This part holds a crystal puller's drive above its ball screw and makes room for the hand drive's belt. Millimetres from the screw's axis and the mounting plate's top; y points back.

- Plate: right edge at x 75; M8 threads at x -50, 0, 50 and 6 mm dowels at x ±25, all at y 77; M6 screws rise at x -59, y -29 and 35.
- Reducer: body 70, flange 90 x 8 resting at z 103, four M4 on an 80 circle; torque 7.8 N m.
- Motor: 105 square, at z 111, four M6 on an 88 square.
- Hand shaft: x 90, in an 18 mm bush ending at z 93, under a cap with two M4 screws at y ±26; 300 mm T5 belt, two 24-tooth pulleys, no tensioner.
- Clutch: its pin enters from the front at z 30, after the reducer; its M8 plug leaves left at z 52; an M16 brake plunger enters from behind at z 38.5.
- Pull head: rises in front; at the top of its travel its back, at y -45, reaches z 7, and its water union's back, at y -57, reaches z 123.
- 20 a year.

With no tensioner, the belt fixes the shafts' distance: (300 - 24 x 5) / 2 = 90 mm. The screw runs in the plate, and the dowels place the housing on it. The dowels' seats, the reducer's 70.1 mm bore and the bush's seat are therefore cut in one set-up, from below.

I mill the housing from a 6061 block. At 20 a year a casting pattern would not pay, and aluminium keeps weight off the column's top.

One dowel sits in a hole, the other in a slot that takes up error in their spacing. They set the reducer over the screw. Its four M4 screws share 7.8 N m / 0.04 m = 195 N, or 49 N each.

The belt room reaches 50 mm above the plate and is open in front, so the clutch's pin can be driven in with the reducer in place. The left wall is 14 mm thick and leaves 4 mm of metal on each side of the M6 threads. The 12 mm rear wall gives the M16 plunger six turns. A 16 mm side hole passes the clutch's plug. Above the room, the body reaches 54 mm forward to support the whole motor flange.

The model, in build123d:

```python
"""Gear housing. x and z are the brief's; y starts 85 in front of the screw's axis."""

from math import cos, radians, sin, tan
from build123d import *

RIGHT, BACK, UP = Vector(1, 0, 0), Vector(0, 1, 0), Vector(0, 0, 1)
LEFT, FRONT, DOWN = -RIGHT, -BACK, -UP
ORIGIN = (0, 0, 0)


def grid(us, vs):
    return [(u, v) for u in us for v in vs]


def polar(r, angle):
    return r * cos(radians(angle)), r * sin(radians(angle))


def bolt_circle(d, count, start=0.0):
    return [polar(d / 2, start + 360 * k / count) for k in range(count)]


def about(middle, half):
    return middle - half, middle + half


def level(points, z):
    return [(x, y, z) for x, y in points]


CLEAR = {4: 4.5, 5: 5.5, 6: 6.6, 8: 9, 10: 11, 12: 13.5, 16: 17.5}
PITCH = {3: 0.5, 4: 0.7, 5: 0.8, 6: 1, 8: 1.25, 10: 1.5, 12: 1.75, 16: 2, 20: 2.5}
DRILL_POINT = tan(radians(20))
SMALL_BUSH_D = 18
DOWEL_HOLE = 5.98
DOWEL_SLOT = (7, 6.03)
COLUMN_FRONT = 150
COLUMN_TOP = 2395
HOUSING_DOWELS = grid(about(0, 25), (162,))
SCREW_Y = 85
SHAFT_X = 90
MOTOR_SCREWS = grid(about(0, 44), about(0, 44))
TOP_PLATE_T, TOP_FRONT = 22, 42
HOUSING_Z = COLUMN_TOP + TOP_PLATE_T
HOUSING_H, SIDE_BOX_H = 111, 93
GEAR_ROOM_H, HOUSING_FOOT_T, HOUSING_WALL_SCREWS, REDUCER_SEAT = 50, 10, grid((-59,), (56, 120)), (70.1, 90.4)
HOUSING_SCREWS = grid((-50, 0, 50), (162,))
SHAFT_CAP_SCREWS = grid((0,), about(0, 26))
REDUCER_SCREWS = bolt_circle(80, 4)
REDUCER_FLANGE_T = 8
CLUTCH_Z = HOUSING_Z + 24
CLUTCH_DRUM = (10, 19)
MAGNET_ZS = (22, 34, 37)
BRAKE_Z = CLUTCH_Z + sum(CLUTCH_DRUM) / 2
BRAKE_THREAD = 16
CLUTCH_LEAD = CLUTCH_Z + sum(MAGNET_ZS[:2]) / 2
STANDING = (Align.CENTER, Align.CENTER, Align.MIN)
CUT = Mode.SUBTRACT


def on(point, along=UP, across=None):
    """A place whose z points along, and whose x points across."""
    along = Vector(along).normalized()
    return Location(Plane(point, x_dir=across or (UP.cross(along) if abs(along.Z) < 0.999 else RIGHT), z_dir=along))


def block(xs, ys, zs, r=0.0, mode=Mode.ADD):
    """A box between the given limits, its upright edges rounded by r."""
    with BuildSketch(Plane.XY.offset(zs[0])) as plan:
        with Locations((sum(xs) / 2, sum(ys) / 2)):
            Rectangle(abs(xs[1] - xs[0]), abs(ys[1] - ys[0]))
        if r:
            fillet(plan.vertices(), r)
    extrude(plan.sketch, zs[1] - zs[0], dir=UP, mode=mode)


def prism(points, span, plane=Plane.XY, r=0.0, mode=Mode.ADD):
    """A third number on a point is that corner's own radius."""
    with BuildSketch(plane.offset(span[0])) as outline:
        Polygon(*[point[:2] for point in points], align=None)
        for x, y, radius, *_ in [(*point, r) for point in points]:
            if radius:
                fillet(outline.vertices().sort_by_distance((x, y, 0))[0], radius)
    extrude(outline.sketch, span[1] - span[0], dir=plane.z_dir, mode=mode)


def boss(d, length, points=(ORIGIN,), along=UP, mode=Mode.ADD):
    with Locations(*[on(p, along) for p in points]):
        Cylinder(d / 2, length, align=STANDING, mode=mode)


def drill(d, depth, points=(ORIGIN,), along=UP):
    boss(d, depth, points, along, CUT)


def blind(d, depth, points=(ORIGIN,), along=UP):
    """A hole that ends in the drill's point."""
    drill(d, depth, points, along)
    with Locations(*[on(p, along) * Pos(0, 0, depth) for p in points]):
        Cone(d / 2, 0, DRILL_POINT * d / 2, align=STANDING, mode=CUT)


def thread_of(size):
    """Diameter and pitch; a plain number is a coarse metric thread."""
    return size if isinstance(size, tuple) else (size, PITCH[size])


def core_of(size):
    d, pitch = thread_of(size)
    return round(d - pitch + 0.01, 1) if d < 14 else round(2 * (d - pitch)) / 2


def tap_hole(size, depth, points=(ORIGIN,), along=UP, drilled=None):
    """A blind tapped hole; its core runs three pitches further, or as far as drilled."""
    d, pitch = thread_of(size)
    blind(core_of(size), drilled or depth + 3 * pitch, points, along)
    drill(d, depth, points, along)


def dowel_seats(d, depth, pair, along=UP, slot_deep=None):
    """A reamed hole for the first pin; for the second a slot that points at it, and takes up the error in their distance."""
    first, second = map(Vector, pair)
    drill(d, depth, [first], along)
    with BuildSketch(Plane(on(second, along, second - first))) as slot:
        SlotOverall(*DOWEL_SLOT)
    extrude(slot.sketch, slot_deep or depth, dir=along, mode=CUT)


def spin(profile, place=Location(), mode=Mode.ADD, arc=360):
    """Revolves (radius, height) points about the z of place."""
    with BuildSketch(Plane(place * Location(Plane.XZ))) as half:
        Polygon(*profile, align=None)
    revolve(half.sketch, Axis.Z.located(place), arc, mode=mode)


def steps(start, *lands):
    """The profile of a solid shaft from start through (diameter, end) lands."""
    profile = [(0, start)]
    for d, end in lands:
        profile += [(d / 2, profile[-1][1]), (d / 2, end)]
    return profile + [(0, profile[-1][1])]


left, right, front, back = -66, 130, 31, COLUMN_FRONT
with BuildPart() as housing:
    block((left, right), (TOP_FRONT, back), (0, SIDE_BOX_H), 4)
    prism([(left, front), (106, front, 2), (106, 52), (70, 52, 8.5), (70, back), (left, back)], (GEAR_ROOM_H, HOUSING_H), r=4)
    prism([(100, front + 2), (106, front + 2), (106, TOP_FRONT, 8.5), (120, TOP_FRONT), (100, 50)], (GEAR_ROOM_H, SIDE_BOX_H))
    block((76, right), (TOP_FRONT, back), (-16, 0), 4)
    prism([(left, 140), (80, back), (62, back, 10.5), (62, 174, 4), (left, 174, 4)], (0, HOUSING_FOOT_T))
    prism([(-52, front), (76, front), (76, 54), (120, 54, 10.5), (120, 138, 10.5), (-52, 138, 10.5)], (-16, GEAR_ROOM_H), mode=CUT)  # open before the clutch
    spin(steps(GEAR_ROOM_H, (REDUCER_SEAT[0], HOUSING_H - REDUCER_FLANGE_T), (REDUCER_SEAT[1], HOUSING_H)), Pos(0, SCREW_Y), CUT)
    drill(SMALL_BUSH_D, SIDE_BOX_H - GEAR_ROOM_H, [(SHAFT_X, SCREW_Y, GEAR_ROOM_H)])
    tap_hole(6, 14, [(x, SCREW_Y + y, HOUSING_H) for x, y in MOTOR_SCREWS], DOWN)
    tap_hole(4, 11, [(x, SCREW_Y + y, HOUSING_H - REDUCER_FLANGE_T) for x, y in REDUCER_SCREWS], DOWN)
    tap_hole(4, 10, [(SHAFT_X + x, SCREW_Y + y, SIDE_BOX_H) for x, y in SHAFT_CAP_SCREWS], DOWN)
    tap_hole(6, 15, level(HOUSING_WALL_SCREWS, 0))
    drill(CLEAR[8], HOUSING_FOOT_T, level(HOUSING_SCREWS, 0))
    dowel_seats(DOWEL_HOLE, HOUSING_FOOT_T, level(HOUSING_DOWELS, 0))
    drill(16, -left, [(0, SCREW_Y, CLUTCH_LEAD - HOUSING_Z)], LEFT)  # the clutch's M8 plug passes
    drill(BRAKE_THREAD, 12, [(0, back, BRAKE_Z - HOUSING_Z)], FRONT)

result = housing.part
```
